Closes the rear of a 230 V screwdriver motor and houses its encoder and plugs. Datum: the motor housing's rear face; rearward is plus, mm.

- Motor housing: bore 38, open to -28. M2.5 screws at -18, at 0, 90 and 270 degrees; M3 earth screw at -8, 90 degrees.
- Rotor's tail bearing, 19 across: -26 to -20, must slide; a 1 mm spring washer behind it pushes with 25 N.
- Encoder, 21 across, starts at -15; two M2 screws 16 apart.
- M8 x 0.75 button at -10, 180 degrees; 3 mm lamps at -3.5, at 164 and 196 degrees.
- End cap, 33.95 across: +7 to +50.5; M2.5 screws at +44, at 0 and 120 degrees; M3 earth screw with a 6 mm toothed washer at +44, 90 degrees.
- Cover rings, bore 40, slide over 0 to +50.5.
- Leads pass at 45 degrees (flat, 18 mm out) and 315 degrees (5 mm thick, 14 mm out), with plugs already on. Plugs are joined between +7 and +38.
- 300 yearly.

The rotor's tail must run true to the motor, so the 37.95 mm spigot and the 19 mm bearing seat are turned in one chucking. The piece is 6061 aluminium.

- The bearing seat is a sliding fit. A 4 mm wall behind it backs the spring washer on one side and carries the encoder on the other.
- The M2.5 screws enter this wall from the side, where there is depth for 5 mm of thread.
- Leads lie in slots open to the outside, 5 and 6 mm wide. Their plugs needn't be threaded through a hole.
- A hatch, 37 mm long, removes the wall on one side from 6 mm off the axis outward. Fingers and plugs reach the board through it, and the cover rings close it.
- The rear outside is 39.95 mm, so the rings slide on.

It is anodised, with fits, threads and the earth screw's seat left bare.

CAD program (build123d, mm):

```python
"""Rear housing. The origin is its front end, at -28 from the brief's datum; z runs rearward. Stations (names ending in _Z) put that datum at 661."""

from dataclasses import dataclass
from math import cos, radians, sin, tan
from build123d import *

Z = Vector(0, 0, 1)
SIDES = (-1, 1)
SLIP = 0.05  # comes off a shaft that slides into its bore
SEAT = 0.01
LEAD_IN = 0.3  # chamfer at the mouth of a reamed or tapped hole
PITCH = {2: 0.4, 2.5: 0.45, 3: 0.5, 4: 0.7, 5: 0.8, 6: 1, 8: 1.25}
CLEAR = {2: 2.2, 2.5: 2.9, 3: 3.4, 4: 4.5, 5: 5.5, 6: 6.6}


def C(size):
    return "chamfer", size


class Turned:
    """A turned shape: (diameter, station, edge) along its outside and its bore, front to rear. Its origin is its front face."""

    def __init__(self, outside, bore=()):
        self.z, self.length = outside[0][1], outside[-1][1] - outside[0][1]
        self.outside = [(d, z - self.z, *edge) for d, z, *edge in outside]
        self.bore = [(d, z - self.z, *edge) for d, z, *edge in bore] or [(0, 0), (0, self.length)]


@dataclass
class Holes:
    """Like holes. at: (mouth, way in) of each; kind: drill, flat, ream or tap; depth: of the full diameter or thread."""

    name: str
    kind: str
    d: float
    at: list
    depth: float
    through: bool = False
    counterbore: tuple = None
    countersink: float = None
    pitch: float = None
    point: float = 140

    def __post_init__(self):
        self.at = [(Vector(p), Vector(way).normalized()) for p, way in self.at]
        if self.kind == "tap":
            self.pitch = self.pitch or PITCH[self.d]
        self.drill_d = {"tap": round((self.d - (self.pitch or 0)) * 20) / 20, "ream": round(self.d - 0.2, 1)}.get(self.kind, self.d)
        self.drill_depth = self.depth + (0 if self.through else {"tap": 2 * (self.pitch or 0), "ream": 0.6}.get(self.kind, 0))
        lead_in = self.d + 2 * LEAD_IN if self.kind in ("ream", "tap") and not self.counterbore else 0
        self.mouth = lead_in if self.countersink is None else self.countersink


def along(way, *points):
    return [(p, way) for p in points]


def polar(radius, angle, z=0):
    return Vector(radius * cos(radians(angle)), radius * sin(radians(angle)), z)


def radial(radius, angles, *heights):
    return [(polar(radius, a, z), polar(-1, a)) for a in angles for z in heights]


def point_of(d, angle=140):
    """Length of a drill's point."""
    return d / 2 / tan(radians(angle / 2))


DRIVER_D = 44
CASE_SCREW_Z = 643
CASE_SCREW_ANGLES = (0, 90, 270)
BUTTON_Z, BUTTON_D, BUTTON_SEAT_R, LAMP_Z, LAMP_ANGLES = 651, 12, 17.8, 657.5, (164, 196)
BRASS_Z = 661
BAND_BORE = 40
CAP_Z = 711.5
B698 = (8, 19, 6)
LEAD_ANGLE = 45
LEAD_SLOT_W = 5
STATOR_D = 38
MOTOR_LEAD_D = 5
MOTOR_LEAD_ANGLE = 315
REAR_Z = 633
WALL_Z = 642
ENCODER_Z = 646
ENCODER_SCREW_R = 8
LEAD_WAYS = ((LEAD_ANGLE, LEAD_SLOT_W, 13), (MOTOR_LEAD_ANGLE, MOTOR_LEAD_D + 1, 11.3))  # angle, width, floor: open slots, so that no plug is threaded through a hole
HATCH_X, HATCH_Z = 6, (662, 699)  # all leads are plugged through this opening; brass band and rear ring then slide over it
REAR_BORE = 34
TRAY_Z = 668
CAP_SCREW_Z = 705
CAP_SCREW_ANGLES = (0, 120)
EARTH_WASHER_T = 0.4
BOND_ANGLE, BOND_Z, BOND_SEAT_D = 90, 653, 6.5  # screws with toothed washers bond end cap, rear housing and motor housing


def half_section(shape):
    corners = shape.outside + shape.bore[::-1]
    with BuildSketch(Plane.XZ) as section:
        Polygon(*[(d / 2, z) for d, z, *_ in corners][::-1 if shape.outside[0][0] < shape.bore[0][0] else 1], align=None)
        for d, z, *edge in corners:
            for kind, size in edge:
                (chamfer if kind == "chamfer" else fillet)(section.vertices().sort_by_distance((d / 2, z, 0))[0], size)
    return section.sketch


def drill(*groups):
    """Cuts each group of holes into the part being built."""
    for h in groups:
        wall = [(h.d, -0.5)]
        if h.mouth:
            wall = [(h.mouth, -0.5), (h.mouth, 0), (h.d, (h.mouth - h.d) / 2)]
        if h.counterbore:
            wall = [(h.counterbore[0], -0.5), h.counterbore, (h.d, h.counterbore[1])]
        wall.append((h.d, h.depth + 0.5 * h.through))
        if h.drill_depth > h.depth:
            wall += [(h.drill_d, h.depth), (h.drill_d, h.drill_depth)]
        tip = wall[-1][1] + (0 if h.through or h.kind == "flat" else point_of(h.drill_d, h.point))
        with BuildPart(mode=Mode.PRIVATE) as cutter:
            with BuildSketch(Plane.XZ):
                Polygon((0, -0.5), *[(d / 2, z) for d, z in wall], (0, tip), align=None)
            revolve(axis=Axis.Z)
        with Locations(*[Plane(p, z_dir=way).location for p, way in h.at]):
            add(cutter.part, mode=Mode.SUBTRACT)


def cut_slot(angle, width, floor, start, end):
    """A slot along a ring's rim."""
    with Locations((0, 0, start)), PolarLocations(floor, 1, start_angle=angle):
        Box(DRIVER_D / 2, width, end - start, align=(Align.MIN, Align.CENTER, Align.MIN), mode=Mode.SUBTRACT)


def block(x, y, z, mode=Mode.ADD):
    with Locations((sum(x) / 2, sum(y) / 2, sum(z) / 2)):
        Box(abs(x[1] - x[0]), abs(y[1] - y[0]), abs(z[1] - z[0]), mode=mode)


def both(width):
    return -width / 2, width / 2


def bond_hole(diameter, z, wall):
    """A bond screw's clearance hole, under a bare seat for its toothed washer."""
    return Holes("bond screw", "drill", CLEAR[3], radial(diameter / 2, [BOND_ANGLE], z), wall, True, (BOND_SEAT_D, EARTH_WASHER_T))


REAR_D = BAND_BORE - SLIP
REAR_HOUSING = Turned(
    [(STATOR_D - SLIP, REAR_Z, C(0.5)), (STATOR_D - SLIP, BRASS_Z), (REAR_D, BRASS_Z), (REAR_D, CAP_Z, C(0.4))],
    [(B698[1] + SEAT, REAR_Z, C(0.5)), (B698[1] + SEAT, WALL_Z), (12.2, WALL_Z), (12.2, ENCODER_Z), (30, ENCODER_Z), (30, TRAY_Z - 6), (REAR_BORE, TRAY_Z - 4), (REAR_BORE, CAP_Z, C(0.5))])
REAR_HOUSING_HOLES = [
    Holes("case screws", "tap", 2.5, radial(STATOR_D / 2, CASE_SCREW_ANGLES, CASE_SCREW_Z - REAR_Z), 5),
    Holes("button", "tap", 8, radial(STATOR_D / 2, [180], BUTTON_Z - REAR_Z), 4.6, True, (BUTTON_D + 0.2, STATOR_D / 2 - BUTTON_SEAT_R), pitch=0.75),
    Holes("lamps", "drill", 3.1, radial(STATOR_D / 2, LAMP_ANGLES, LAMP_Z - REAR_Z), 4, True),
    Holes("cap screws", "drill", CLEAR[2.5], radial(REAR_D / 2, CAP_SCREW_ANGLES, CAP_SCREW_Z - REAR_Z), 3, True),
    Holes("encoder screws", "tap", 2, along(Z, *[(0, s * ENCODER_SCREW_R, WALL_Z - REAR_Z) for s in SIDES]), ENCODER_Z - WALL_Z, True, countersink=0),
    Holes("bond thread", "tap", 3, radial(STATOR_D / 2, [BOND_ANGLE], BOND_Z - REAR_Z), 4, True),
    bond_hole(REAR_D, CAP_SCREW_Z - REAR_Z, 3),
]

with BuildPart() as housing:
    revolve(half_section(REAR_HOUSING), Axis.Z)
    block((HATCH_X, BAND_BORE), both(BAND_BORE), [z - REAR_Z for z in HATCH_Z], Mode.SUBTRACT)
    for way in LEAD_WAYS:
        cut_slot(*way, 0, TRAY_Z - REAR_Z)
    drill(*REAR_HOUSING_HOLES)

result = housing.part
```
